- Body of an upright pumping vessel beside a vacuum reactor. Four per year.
- Datum: axis and lower end, z = 0; angles run anticlockwise seen from above.
- A flange with a 304.8 mm socket is welded on at the top, z = 554. A flat floor is welded inside the lower end.
- Tubes welded into the wall:

| Outside | Angle | z |
|---|---|---|
| 254 | -90° | 155 |
| 203.2 | 90° | 135 |
| 152.4 | 180° | 155 |
| 38.1 | 25° | 363 |
| 38.1 | 25° | 468 |

- The whole vessel hangs by the 254 mm tube. A valve and pump of 45 kg hang from the 203.2 mm tube, 440 mm from the axis.
- Ultra-high vacuum inside, air outside; baked at 150 °C.

Atmosphere tries to crush this shell, so that sets the wall. At 3 mm, an endless plain tube of this size buckles at 193,000 / 3.64 × (3 / 151)³ = 0.42 MPa, four times atmosphere. The shell is also held at both ends.

304L welds well and bakes clean. I roll it from sheet to 304.8 mm outside, which fits the flange's socket, weld one seam and bore the openings afterwards. The seam lies at -10°, in the widest clear strip.

The openings take most of the wall near z = 155. Only about 105° of the circumference is left there, some 830 mm² of metal. Air on the lid presses with 7.4 kN, which gives 9 MPa.

The tight spot is between the 254 and 152.4 mm openings. They are bored straight, so the 9.5 mm of wall that remains outside narrows to 2.9 mm at the inner surface, where the vacuum welds lie. That is too little for two separate beads, so one bead has to take in both joints there. That strip also lies beside the tube from which everything hangs, so it is the first place to check for distortion and leaks.

The model, in CadQuery:

```python
"""Well shell B. Heights are from the room's floor: the lower end, z = 0 in the brief, is at 1215 here."""

from math import cos, radians, sin
import cadquery as cq

# Tube diameters by CF size
TUBE = {40: 38.1, 160: 152.4, 200: 203.2, 250: 254, 300: 304.8}
WALL = 3
SOCKET = 6
DUCT_Z = 1370
WELL_Z0 = 1215
WELL_R = TUBE[300] / 2
WELL_TOP = 1775
WELL_GAUGES = ((25, 1683), (25, 1578))
ELBOW_Z = 1350
ELBOW_FACE = 230
WELL_SIDE_AZIMUTH = 180


def radial(azimuth, z):
    """A workplane at (0, 0, z) whose normal points outward."""
    a = radians(azimuth)
    return cq.Workplane(cq.Plane(origin=(0, 0, z), xDir=(-sin(a), cos(a), 0), normal=(cos(a), sin(a), 0)))


well_openings = [(250, -90, DUCT_Z), (160, WELL_SIDE_AZIMUTH, DUCT_Z), *[(40, *gauge) for gauge in WELL_GAUGES]]

result = (
    cq.Workplane("XY", origin=(0, 0, WELL_Z0))
    .circle(WELL_R)
    .circle(WELL_R - WALL)
    .extrude(WELL_TOP - SOCKET - WELL_Z0)
)
for size, azimuth, z in well_openings:
    result = result.cut(radial(azimuth, z).circle(TUBE[size] / 2).extrude(WELL_R + 10))

# Pump port
result = result.cut(radial(90, ELBOW_Z).circle(TUBE[200] / 2).extrude(ELBOW_FACE))
```
